In a ball feeder, a four-pocket rotor carries table tennis balls (39.5 to 40.6 mm) round a flat floor. This part takes each ball out of its pocket and sends it into the outlet.

Take the rotor's axis as x = y = 0 and the floor as z = 0. Seen from above, the balls run clockwise with their centres on a 52 mm radius. The outlet leaves toward −y; its outer wall is an arc of 67 mm radius about (45, −92) and starts at the well's wall, which has a 74 mm radius. The rotor's underside passes at z = 24.5. Its hub, 8.8 mm in radius, comes down to z = 3.

A jammed rotor pushes a ball with up to 12 N. The floor is plastic and can take fixings wherever you want them. Dust from balls and hall is normal. Quantity: 20,000 a year.

A ball that meets a low edge climbs it, so the part must stand above the ball's middle at about 20 mm. I make it 23 mm high, which leaves 1.5 mm under the rotor.

Seen from above, the working side starts at the tail as a hollow arc of 67 mm radius about (45, −92). It carries the outlet's outer wall on into the well. From the arc's end a tangent straight of 33 mm runs out to a nose of 3 mm radius that stays within 30 mm of the rotor's axis, while the balls' inner edge runs at 32 mm. The nose is therefore already behind the ball when they meet. The tail stops about 1 mm short of the well's wall.

Acetal slides well on the balls and needs no grease, which would hold dust. It is moulded as an open-topped tray with a 2.5 mm floor and walls of about 2 mm, so it cools evenly. Two 3.2 mm holes in the floor, 22.5 mm apart, take the screws and stop it turning.

The part in CadQuery (millimetres):

```python
"""Deflector. Reaches under the rotor's lobes and peels each ball off into the outlet. It stands higher than a ball's middle, so that none climbs it."""

import math
import cadquery as cq

RIB_DRAFT = 0.6
WALL = 2.5
CLEAR = 3.2
OUTLET_R, OUTLET_Y, OUTLET_HALF = 45, -92, 22
DEFLECTOR_H, DEFLECTOR_HEEL, DEFLECTOR_SCREWS = 23, (-25, -49, 5), [(-4, -32), (-17.5, -50)]


def polar(radius, angle, centre=(0, 0)):
    return centre[0] + radius * math.cos(math.radians(angle)), centre[1] + radius * math.sin(math.radians(angle))


def slope(angle):
    return math.tan(math.radians(angle))


def tangent_angle(a, b):
    """Direction of the outward normal of the tangent from circle a to circle b."""
    return math.degrees(math.atan2(b[1] - a[1], b[0] - a[0]) - math.acos((a[2] - b[2]) / math.dist(a[:2], b[:2])))


def belt(plane, circles, inset=0):
    """Outline of arcs and tangents round circles (x, y, radius), anticlockwise. A negative radius is hollow."""
    circles = [(x, y, r - inset) for x, y, r in circles]
    pairs = list(zip(circles, circles[1:] + circles[:1]))
    angles = [tangent_angle(a, b) for a, b in pairs]
    outline = plane.moveTo(*polar(circles[0][2], angles[-1], circles[0]))
    for k, (a, b) in enumerate(pairs):
        turn = (angles[k] - angles[k - 1]) % 360 - (360 if a[2] < 0 else 0)
        middle, end = [polar(a[2], angles[k - 1] + turn * share, a) for share in (0.5, 1)]
        outline = outline.threePointArc(middle, end).lineTo(*polar(b[2], angles[k], b))
    return outline.close()


def deflector_outline(plane, inset):
    return belt(plane, [(19, -19, 3), (-9, -25, 5), DEFLECTOR_HEEL, (-20.5, -67, 3), (OUTLET_R, OUTLET_Y, -OUTLET_R - OUTLET_HALF)], inset)


def drafted(inset, z, height, angle):
    """Raises the deflector's outline from level z with draft: it narrows by angle, or widens if that is negative."""
    foot = deflector_outline(cq.Workplane("XY", origin=(0, 0, z)), inset)
    return deflector_outline(foot.workplane(offset=height), inset + height * slope(angle)).loft(ruled=True)


screw_holes = cq.Workplane("XY").pushPoints(DEFLECTOR_SCREWS).circle(CLEAR / 2).extrude(WALL)

result = (
    drafted(0, 0, DEFLECTOR_H, RIB_DRAFT)
    .cut(drafted(2.3, WALL, DEFLECTOR_H, -RIB_DRAFT))
    .cut(screw_holes)
)
```
